- Lifts one corner of a small indoor quadcopter: about 33 g at 21,500 rpm, turning anticlockwise seen from above.
- Shaft: 1 mm plain steel, standing 6.5 mm out of a 10 mm motor can. The motor gives 1.9 mN m, and 2.1 at its peak.
- It goes on and comes off by hand, with no loose parts, and must stay on in flight.
- Keep at least 1 mm above the can. A fixed part 4 to 10 mm from the axis rises up to 3 mm above the can's top.
- The nearest circuit board begins 34.3 mm from the axis.
- It will hit walls and floors, and be replaced by pupils.
- 4,000 a year.

Twisted blades in thousands call for injection moulding, and PA6 bends in a crash where a brittle plastic would snap.

The diameter is 65 mm, so the tips stay 1.8 mm short of the board in plan. For 0.32 N the air passes the disc at √(0.32 / (2 x 1.2 x 0.0033)) = 6.4 m/s. At 22 mm radius the blade moves at 50 m/s, so the air arrives at about 7°. The 14° pitch there leaves about 7° of attack. Pitch falls from 22° near the hub to 9° at the tip to follow the air's angle.

The blades are 7.4 mm wide at most and thin to 0.6 mm outboard. The trailing edge stays at 0.4 mm so that it fills.

The bore is 1.02 mm, with three flats 0.485 mm from its centre that grip the shaft. At the lowest estimated grip, 10 N x 0.5 mm = 5 mN m, against 2.1. The bore is blind at 4.9 mm, so the hub stops 1.6 mm above the can.

The part in FreeCAD (millimetres):

```python
"""Propeller CCW. The shaft's axis is z, and z = 0 is the hub's underside, 1.6 mm above the can's top."""

import math

import FreeCAD as App
import Part
from FreeCAD import Vector

SHAFT_D, SHAFT_OUT = 1, 6.5
PROP_D, PROP_GAP = 65, 1.6
PROP_PLAY, PROP_RIB_PRESS = 0.02, 0.03  # the bore is clear, and three flat ribs in it grip the shaft with 10 to 35 N
HUB_D, HUB_H, HUB_TOP_D, STEM_D, STEM_H, HUB_BAND = 4.8, 7.8, 1.6, 4, 3, (3.8, 6.5)
BLADE_Z, TIP_R = 5.1, 4
BLADE_CAMBER, BLADE_TAIL = 0.055, 0.4  # camber as a share of the width, and the trailing edge's thickness
BLADE_SECTION = [(0, 0), (0.03, 0.45), (0.12, 0.8), (0.3, 1), (0.65, 1)]  # a thin, round-nosed aerofoil: share of the width behind the nose, share of the thickness
BLADE = [  # radius, width in plan, pitch angle, thickness
    (1, 3.9, 23, 1.2), (6, 5.9, 22, 1.1), (11, 7, 20, 0.8), (16, 7.4, 17, 0.65),
    (22, 6.8, 14, 0.6), (28, 5.2, 11, 0.6), (33, 2.8, 9, 0.6)]
LEAD_IN = 0.3


def blade_point(width, angle, back, above=0):
    """A point of a blade's section: a share of the width behind its nose, and so far above its cambered middle line."""
    ahead = (0.5 - back) * width
    return ahead, BLADE_Z + ahead * math.tan(math.radians(angle)) + 4 * BLADE_CAMBER * width * back * (1 - back) + above


hand = 1

bore, ribs = SHAFT_D + PROP_PLAY, SHAFT_D - PROP_RIB_PRESS

# Blade, lofted along x and trimmed to a round tip
sections = []
for radius, width, angle, thick in BLADE:
    stations = [*[(back, share * thick) for back, share in BLADE_SECTION], (1, BLADE_TAIL)]
    top, under = ([Vector(radius, *blade_point(width, angle, back, side * depth / 2)) for back, depth in stations]
                  for side in (1, -1))
    aerofoil = Part.BSplineCurve()
    aerofoil.interpolate(top[::-1] + under[1:])
    sections.append(Part.Wire([aerofoil.toShape(), Part.LineSegment(under[-1], top[-1]).toShape()]))
blade = Part.makeLoft(sections, True, False, False, 8)

tip_x = PROP_D / 2 - TIP_R
slot = Part.Wire([
    Part.LineSegment(Vector(-tip_x, -TIP_R, 0), Vector(tip_x, -TIP_R, 0)).toShape(),
    Part.Arc(Vector(tip_x, -TIP_R, 0), Vector(PROP_D / 2, 0, 0), Vector(tip_x, TIP_R, 0)).toShape(),
    Part.LineSegment(Vector(tip_x, TIP_R, 0), Vector(-tip_x, TIP_R, 0)).toShape(),
    Part.Arc(Vector(-tip_x, TIP_R, 0), Vector(-PROP_D / 2, 0, 0), Vector(-tip_x, -TIP_R, 0)).toShape()])
blade = blade.common(Part.Face(slot).extrude(Vector(0, 0, HUB_H)))

# Hub, with a domed shoulder
outline = [Vector(x, 0, z) for x, z in [
    (HUB_TOP_D / 2, HUB_H), (0, HUB_H), (0, bore / 2 + LEAD_IN), (bore / 2 + LEAD_IN, 0), (STEM_D / 2, 0),
    (STEM_D / 2 + 0.1, STEM_H), (HUB_D / 2, HUB_BAND[0]), (HUB_D / 2, HUB_BAND[1])]]
dome_r = HUB_D * 0.4
chord = outline[0] - outline[-1]
sagitta = dome_r - math.sqrt(dome_r**2 - (chord.Length / 2)**2)
dome_middle = (outline[0] + outline[-1]) * 0.5 + Vector(chord.z, 0, -chord.x).normalize() * sagitta
dome = Part.Arc(outline[-1], dome_middle, outline[0]).toShape()
profile = Part.Wire(Part.makePolygon(outline).Edges + [dome])
hub = Part.Face(profile).revolve(Vector(0, 0, 0), Vector(0, 0, 1), 360)


def bore_point(angle):
    """A point on the bore's circle."""
    return Vector(bore / 2 * math.cos(math.radians(angle)), bore / 2 * math.sin(math.radians(angle)), 0)


# Bore: three arcs with the flat ribs between them
half_arc = 60 - math.degrees(math.acos(ribs / bore))
bore_edges = []
for angle in (0, 120, 240):
    start, end = bore_point(angle - half_arc), bore_point(angle + half_arc)
    bore_edges.append(Part.Arc(start, bore_point(angle), end).toShape())
    bore_edges.append(Part.LineSegment(end, bore_point(angle + 120 - half_arc)).toShape())
hub = hub.cut(Part.Face(Part.Wire(bore_edges)).extrude(Vector(0, 0, SHAFT_OUT - PROP_GAP)))

propeller = hub.fuse([blade, blade.rotated(Vector(0, 0, 0), Vector(0, 0, 1), 180)]).removeSplitter()
if hand < 0:
    propeller = propeller.mirror(Vector(0, 0, 0), Vector(0, 1, 0))

result = propeller
Part.show(result)
```
